The elbow of a robot arm joins the upper arm's joint to the forearm's roll joint and houses both motors.

Datum: the elbow axis, level.
- Reducer, entering from one side: output face 116 mm from the arm's centre plane, flange 200 mm seated 30 mm inboard of that face, body 166 mm, twelve M8 on 184.
- Its motor: 100 mm square, pilot 95, 66 mm below the axis, flange 112 mm inboard. It must be reached from the other side.
- A 32 mm cable tube on the axis.
- Roll joint: axis 45 mm above, face 223 mm ahead, pilot 166 mm, twelve M6 on 184; its motor reaches 117 mm back inside.
- Hose conduit: its plate lies on top, 152 mm above the axis, on four M6, 45 mm apart lengthwise and 30 across; their middle is 157.5 mm ahead and 9 mm from the centre plane, away from the reducer.
- Reducer and gears need a grease room of their own.
- The upper arm's stop boss circles at 131 mm; swing −97° to +87°.
- 600 N m steady; against a stop the drive's peak of 1,750 adds to it.
- Each kilogram costs the shoulder 7.7 N m.
- Twenty a year.

Weight here loads the shoulder, so the housing is aluminium A356. Its curved shell and inner rooms suit a sand casting with two cores, and twenty a year pays for no die.

A floor divides it. The reducer and its gears sit on one side in a closed grease room with two plugged M8 ports. The motor stands on the other side, on a deck 112 mm from the output face. That side is left open so the motors and leads can be reached, and a separate cover closes it against a cast lip.

Both joint seats are bored in this one piece, so the machine sets their 45 mm offset and their squareness, and no bolted joint can shift them. Machined faces get about 3 mm of stock.

Two lugs meet the stop boss. Their tips are 24 mm thick at the parting plane, but the draft leaves them about 18 mm at the depth where the boss strikes. Behind, they slope out at 30° toward the hub, where the bending is greatest. A raised, machined pad on top has four M6 threads.

CAD program (build123d, mm):

```python
"""Elbow housing."""

import functools
import math
from bisect import bisect
from itertools import accumulate
from types import SimpleNamespace as Sizes
from build123d import *

def polar(radius, angle):
    return radius * math.cos(math.radians(angle)), radius * math.sin(math.radians(angle))


def circle_of(count, diameter, start=0):
    return [polar(diameter / 2, start + k * 360 / count) for k in range(count)]


def grid(us, vs):
    return [(u, v) for u in us for v in vs]


PITCH = {3: 0.5, 4: 0.7, 5: 0.8, 6: 1, 8: 1.25, 10: 1.5, 12: 1.75, 16: 2, 20: 2.5, 24: 3}  # ISO 261, coarse
LEAD_IN = 0.5
STOCK = 3
DRAFT = 2
PORT_THREAD = 10
FACE_DRAFT = 1.1  # on faces that are machined
ELBOW_OFFSET = 45
A3_RANGE = (-95, 85)
OVERRUN = 2  # the hard stops stand this many degrees past the ranges
SERVO_130 = Sizes(side=130, length=220, flange=14, pilot=110, circle=145, screw=8, shaft=22, shaft_length=55, key=6)
SERVO_100 = Sizes(side=100, length=130, flange=12, pilot=95, circle=115, screw=6, shaft=19, shaft_length=45, key=6)
SERVO_PILOT = 3
LARGE = Sizes(servo=SERVO_130, flange=260, body=214, output=186, spigot=100, rim=8, flange_from=12, seat=40, land=68, length=90, wall=160, pad=180,
              case_screw=10, case_holes=circle_of(12, 238, 15), out_screw=12, out_holes=circle_of(8, 140, 22.5), dowel=(70, 0),
              shaft=60, key=10, tube=46, seal=54, module=2, wheel=88, pinion=22, width=20, hub=38, set_screw=6, ratio=39)
MEDIUM = Sizes(servo=SERVO_100, flange=200, body=166, output=142, spigot=70, rim=2, flange_from=10, seat=30, land=62, length=65, wall=96, pad=112,
               case_screw=8, case_holes=circle_of(12, 184, 15), out_screw=10, out_holes=circle_of(6, 100, 30), dowel=(50, 0),
               shaft=48, key=8, tube=32, seal=40, module=1.5, wheel=62, pinion=26, width=15, hub=34, set_screw=5, ratio=79)
A3_FACE = -116
A3_MOTOR = 90
A3_PORTS = [Rot(0, angle, 0) * Pos(0, -36, 110) for angle in (0, -125)]
A3_STOP = Sizes(boss=131, reach=(70, 142), off=12.5, w=24, slope=30, high=112)
ELBOW_ROWS = [(-116, -102, 48, -140, 20, (3, 3.6)), (-96, -125, 76, -162, 26, (3, 4)), (-55, -142, 100, -172, 32, (3, 4.4)), (20, -150, 120, -174, 46, (3, 4.4)), (85, -138, 132, -170, 70, (2.6, 4)),
              (150, -82, 140, -136, 92, (2.2, 2.8)), (200, -58, 146, -108, 100, (2, 2.1)), (226, -55, 145, -100, 100, (2, 2))]
ELBOW = Sizes(back=-114, seam=90, side=148.5, front=223, hub=110, bore=166, wall=4.5, post=145, lip=8, deck=(-54, 54, -22, 120), pad=152, pad_x=(115, 205), pad_screws=grid((135, 180), (-6, 24)))
ELBOW_DECK = A3_FACE + MEDIUM.pad
ELBOW_COVER_SCREWS = grid([66], (-62, 0, 62)) + grid([-66], (-15, 55))
NECK = Sizes(d=204, front=172, room=104, case_seat=93, screws=circle_of(12, 184, 15))
ADD, CUT = Mode.ADD, Mode.SUBTRACT
CENTRE = [(0, 0)]
ON_Z, ON_X = Plane.XY, Plane.YZ  # sketches in (x, y) and in (y, z)
ON_Y = Plane((0, 0, 0), (1, 0, 0), (0, 1, 0))  # sketches in (x, -z)
FRONT = Plane.XZ  # sketches in (x, z), toward -y


def outline(points):
    """A polygon; a third number rounds that corner."""
    with BuildSketch(mode=Mode.PRIVATE) as s:
        corners = [tuple(p[:2]) for p in points]
        area = sum(a[0] * b[1] - a[1] * b[0] for a, b in zip(corners, corners[1:] + corners[:1]))
        Polygon(*(corners if area > 0 else corners[::-1]), align=None)
        for u, v, radius in (p for p in points if len(p) == 3 and p[2]):
            fillet(s.vertices().sort_by_distance((u, v, 0))[0], radius)
    return s.sketch


def rect(u0, u1, v0, v1, r=0):
    return outline([(u0, v0, r), (u1, v0, r), (u1, v1, r), (u0, v1, r)])


def circles(d, at=CENTRE):
    with BuildSketch(mode=Mode.PRIVATE) as s:
        with Locations(*at):
            Circle(d / 2)
    return s.sketch


def pad(sketch, z0, z1, on=ON_Z, mode=ADD):
    extrude(on.offset(min(z0, z1)) * sketch, abs(z1 - z0), dir=on.z_dir, mode=mode)


def pocket(sketch, z0, z1, on=ON_Z):
    pad(sketch, z0, z1, on, CUT)


def boss(d, z0, z1, at=CENTRE, on=ON_Z):
    pad(circles(d, at), z0, z1, on)


def bore(d, z0, z1, at=CENTRE, on=ON_Z):
    pocket(circles(d, at), z0, z1, on)


def turned(profile, on=ON_Z, mode=ADD, at=CENTRE):
    """Revolves a profile of (radius, z) about the normal of a plane."""
    solid = Solid.revolve((FRONT * outline(profile)).face(), 360, Axis.Z)
    add([on.location * Pos(u, v) * solid for u, v in at], mode=mode)


def seat(d, mouth, floor, at=CENTRE, on=ON_Z):
    """A bore with a lead-in at its mouth."""
    way = math.copysign(LEAD_IN, floor - mouth)
    turned([(0, mouth), (d / 2 + LEAD_IN, mouth), (d / 2, mouth + way), (d / 2, floor), (0, floor)], on, CUT, at)


def tap(d, mouth, floor, at=CENTRE, on=ON_Z):
    """Blind threads, drilled three pitches deeper."""
    way, core = math.copysign(1, floor - mouth), round(d - PITCH[d], 1)
    end = floor + way * 3 * PITCH[d]
    turned([(0, mouth), (d / 2, mouth), (d / 2, floor), (core / 2, floor), (core / 2, end), (0, end + way * 0.3 * core)], on, CUT, at)


def port(d, depth, on):
    """A grease port whose mouth is the plane's origin: a thread for the plug, and its core drilled on into the room."""
    bore(d, 3, -PORT_THREAD, on=on)
    bore(round(d - PITCH[d], 1), -PORT_THREAD, -depth, on=on)


def drafted(sketch, levels, on=ON_Z, draft=DRAFT, mode=ADD):
    """A block through levels that has the sketch's outline at z = 0 and narrows away from there."""
    rim = sketch.face().outer_wire()
    wires = [on.offset(z) * (rim.offset_2d(-abs(z) * math.tan(math.radians(draft))) if z else rim) for z in levels]
    add(Solid.make_loft(wires, ruled=True), mode=mode)


def drum(profile, on, at=(0, 0)):
    """A round body through (radius, z) whose ends slope away from the parting at v = 0, so that it draws from the sand."""
    (r0, z0), (r1, z1) = profile[0], profile[-1]
    slope, far = math.copysign(math.tan(math.radians(FACE_DRAFT)), z1 - z0), max(p[0] for p in profile) + 1
    low, high = z0 - r0 * slope, z1 + r1 * slope
    with BuildPart(mode=Mode.PRIVATE) as body:
        turned([(0, low - 30 * slope), (r0, low - 30 * slope), *profile, (r1, high + 30 * slope), (0, high + 30 * slope)])
        roof = [(far, low + far * slope), (far, high - far * slope), (0, high), (-far, high - far * slope), (-far, low + far * slope), (0, low)]
        pad(outline(roof), -far, far, ON_X, Mode.INTERSECT)
    add(on.location * Pos(*at) * body.part)


def oval(x, y0, y1, z0, z1, n, slope):
    """The outline across X at x, widest at z = 0. n: 2 an ellipse, 6 nearly square; above and below."""
    y, half, edges = (y0 + y1) / 2, (y1 - y0) / 2, []
    for high, power in zip((z1, z0), n):
        lean = min(slope * abs(high), 0.6 * half) * min(power - 2, 1)
        turns = [k * math.pi / 400 for k in range(401)]
        rise = [abs(math.sin(t)) ** (2 / power) if 0 < k < 400 else 0 for k, t in enumerate(turns)]
        fine = [Vector(x, y + (half - lean * r) * math.copysign(abs(math.cos(t)) ** (2 / power), math.cos(t)), high * r) for t, r in zip(turns, rise)]
        run = [0, *accumulate((b - a).length for a, b in zip(fine, fine[1:]))]
        spots = [(bisect(run, s := run[-1] * k / 12) - 1, s) for k in range(1, 12)]
        points = [fine[0], *(fine[i] + (fine[i + 1] - fine[i]) * ((s - run[i]) / (run[i + 1] - run[i])) for i, s in spots), fine[-1]]
        ways = [Vector(0, -lean, way * high).normalized() * (run[-1] / 12) for way in (1, -1)]
        edges.append(Edge.make_spline(points, ways, parameters=list(range(13)), scale=False))
    return Wire(edges)


def rounded(last, near, depth):
    """Rows that close an end over depth, as a barrel about y; near is the row before the last."""
    x, y0, y1, z0, z1, n = last
    rows = []
    for f in (0.12, 0.2, 0.3, 0.4, 0.5, 0.6, 0.7, 0.8, 0.87, 0.93, 0.97, 0.99, 1):
        back = depth * (1 - math.sqrt(1 - f * f))
        share = back / (near[0] - x)
        rows.append((x + back, y0 + share * (near[1] - y0), y1 + share * (near[2] - y1), z0 * f, z1 * f, n))
    return rows


def even(rows):
    """Rows at even steps, on curves that pass through the given ones and never overshoot them."""
    flat = [(*r[:5], *(r[5] if isinstance(r[5], tuple) else (r[5], r[5]))) for r in rows]
    steps = [math.hypot(b[0] - a[0], max(abs(v - u) for u, v in zip(a[1:5], b[1:5]))) for a, b in zip(flat, flat[1:])]
    rates = [[(v - u) / h for u, v in zip(a, b)] for a, b, h in zip(flat, flat[1:], steps)]
    slopes = [rates[0], *([2 * p * q / (p + q) if p * q > 0 else 0 for p, q in zip(a, b)] for a, b in zip(rates, rates[1:])), rates[-1]]
    out, count = [], min(max(round(sum(steps) / 15), 20), 40)
    for i in range(count):
        s, k = i * sum(steps) / (count - 1), 0
        while k < len(steps) - 1 and s > steps[k]:
            s, k = s - steps[k], k + 1
        t, h = s / steps[k], steps[k]
        r = [(1 + 2 * t) * (1 - t) ** 2 * a + t * (1 - t) ** 2 * h * p + t * t * (3 - 2 * t) * b + t * t * (t - 1) * h * q for a, b, p, q in zip(flat[k], flat[k + 1], slopes[k], slopes[k + 1])]
        out.append((*r[:5], (r[5], r[6])))
    return out


def sculpted(rows, wall=0, start=None, end=None, on=ON_Z):
    """A smooth solid along X through rows (x, y0, y1, z0, z1, n); with wall, the room inside it. start, end: the depth over which that end closes."""
    if wall:
        pairs = [(rows[max(k - 1, 0)], rows[min(k + 1, len(rows) - 1)]) for k in range(len(rows))]
        rows = [(r[0], *(r[i] + wall * math.hypot(1, (b[i] - a[i]) / (b[0] - a[0])) * (1 if i % 2 else -1) for i in range(1, 5)), r[5]) for r, (a, b) in zip(rows, pairs)]
    if start:
        rows = rounded((rows[0][0] + wall, *rows[0][1:]), rows[1], start - wall) + rows[1:]
    if end:
        rows = rows[:-1] + rounded((rows[-1][0] - wall, *rows[-1][1:]), rows[-2], wall - end)[::-1]
    return Solid.make_loft([on * oval(*r, math.tan(math.radians(DRAFT))) for r in even(rows)])


A3_SEAT = ON_Y.offset(A3_FACE)
ELBOW_FRONT = Plane((ELBOW.front, 0, ELBOW_OFFSET), (0, 0, -1), (1, 0, 0))


def motor_at(joint, angle):
    return polar(joint.module * (joint.wheel + joint.pinion) / 2, angle)


def motor_screws(servo, at=(0, 0)):
    return [(at[0] + u, at[1] + v) for u, v in circle_of(4, servo.circle, 45)]


def pinion_hole(joint):
    return joint.module * (joint.pinion + 2) + 4


def gear_room(joint, on, angle, radius):
    """The cored room of a reducer, its centre gear and the motor's pinion, with the print that carries it."""
    mouth, land, floor = joint.flange / 2 + 1 - STOCK, joint.body / 2 - STOCK, joint.seat - STOCK
    drum([(mouth - 3, -50), (mouth, 0)], on)
    turned([(0, 0), (mouth, 0), (mouth, floor), (land, floor), (land, joint.land), (radius, joint.land + 10, 4), (radius - 8, joint.wall, 6), (0, joint.wall)], on)
    boss(joint.servo.pilot * 0.9 if joint is LARGE else pinion_hole(joint) + 8, joint.pad - joint.servo.shaft_length - 5, joint.wall - 1, [motor_at(joint, angle)], on)


def machine_joint(joint, on, angle):
    """The seats of a reducer, its motor and its cable tube."""
    at = motor_at(joint, angle)
    bore(joint.flange + 40, joint.rim - 12, joint.rim, on=on)
    seat(joint.flange + 2, joint.rim, joint.seat, on=on)
    seat(joint.body, joint.seat, joint.land + 4, on=on)
    tap(joint.case_screw, joint.seat, joint.seat + 2 * joint.case_screw + 1, joint.case_holes, on)
    seat(joint.servo.pilot, joint.pad, joint.pad - SERVO_PILOT - 1, [at], on)
    bore(pinion_hole(joint), joint.wall - 2, joint.pad, [at], on)
    bore(joint.tube, joint.wall, joint.pad + 10, on=on)
    tap(joint.servo.screw, joint.pad, joint.pad + 2.5 - 2 * joint.servo.screw, motor_screws(joint.servo, at), on)


def stop_lugs(stop, angles, at=(0, 0), reach=None):
    """The outlines of the two lugs that a link's boss meets just past the two angles between which it swings. Their backs may slope out toward the root."""
    (root, tip), back = reach or stop.reach, stop.off + stop.w
    corners = [(root, stop.off), (tip, stop.off), (tip, back), (root, back + (tip - root) * math.tan(math.radians(stop.slope)))]
    return [Pos(*at) * Rot(0, 0, angle + side * OVERRUN) * outline([(u, side * v, 5) for u, v in corners]) for angle, side in zip(sorted(angles), (-1, 1))]


@functools.cache
def elbow_body(wall=0):
    return sculpted(ELBOW_ROWS, wall, on=FRONT)


@functools.cache
def elbow_casting():
    with BuildPart() as skin:
        add(elbow_body())
        pocket(outline([(ELBOW.back, 0), (ELBOW.back + 4, 200), (-200, 0), (ELBOW.back + 4, -200)]), -200, 200)
        turned([(0, -1), (ELBOW.hub - 2, -1), (ELBOW.hub + 2, MEDIUM.pad), (0, MEDIUM.pad)], A3_SEAT)
        drum([(NECK.d / 2 + 1, -8), (NECK.d / 2 + 1, STOCK)], ELBOW_FRONT)
        drafted(rect(*ELBOW.pad_x, 110, ELBOW.pad + STOCK + 1, 5), (-38, 0, 26), FRONT)
        for lug in stop_lugs(A3_STOP, [270 + angle for angle in A3_RANGE]):
            drafted(lug, (-6, 0, A3_STOP.high), FRONT)
    with BuildPart() as core:
        add(sculpted([(70, -132, 121, -162, 56, (2.6, 4)), (110, -108, 126, -150, 70, (2.4, 3.5)), (150, -71, 130, -125, 82, (2.2, 2.8)), (200, -32, 122, -77, 77, (2, 2))], on=FRONT))
        # A lip in the mouth meets the edge of the cover's flat side, so that the seam closes all round
        pocket(rect(0, ELBOW.seam + ELBOW.lip, -200, 200), ELBOW.side - ELBOW.wall, 200, ON_Y)
        drafted(rect(-160, ELBOW.seam, -175, 185, 12), (0, 210), ON_Y.offset(ELBOW_DECK + STOCK), draft=1)
        turned([(0, -1), (ELBOW.hub - 1, -1), (ELBOW.hub + 3, MEDIUM.pad + STOCK), (0, MEDIUM.pad + STOCK)], A3_SEAT, CUT)
        pocket(rect(0, ELBOW.seam + 8, -200, 200), -100, ELBOW_DECK + STOCK, ON_Y)
        drum([(ELBOW.bore / 2 - STOCK, -40), (ELBOW.bore / 2 - STOCK, 50)], ELBOW_FRONT)
        gear_room(MEDIUM, A3_SEAT, A3_MOTOR, 90)
    return skin.part, core.part


skin, core = elbow_casting()
with BuildPart() as p:
    add(skin)
    add(core, mode=CUT)
    pocket(rect(*ELBOW.deck, 9), ELBOW_DECK, 10, ON_Y)
    machine_joint(MEDIUM, A3_SEAT, A3_MOTOR)
    for place in A3_PORTS:
        port(8, 40, Plane(place))
    bore(NECK.d + 20, 0, 12, on=ELBOW_FRONT)
    seat(ELBOW.bore, 0, -42, on=ELBOW_FRONT)
    tap(6, 0, -13, NECK.screws, ELBOW_FRONT)
    pocket(rect(ELBOW.pad_x[0] - 5, ELBOW.pad_x[1] + 5, -40, 50), ELBOW.pad, ELBOW.pad + 10)
    tap(6, ELBOW.pad, ELBOW.pad - 12, ELBOW.pad_screws)
    tap(5, ELBOW_DECK + STOCK, ELBOW_DECK - 7, ELBOW_COVER_SCREWS, ON_Y)

result = p.part
```
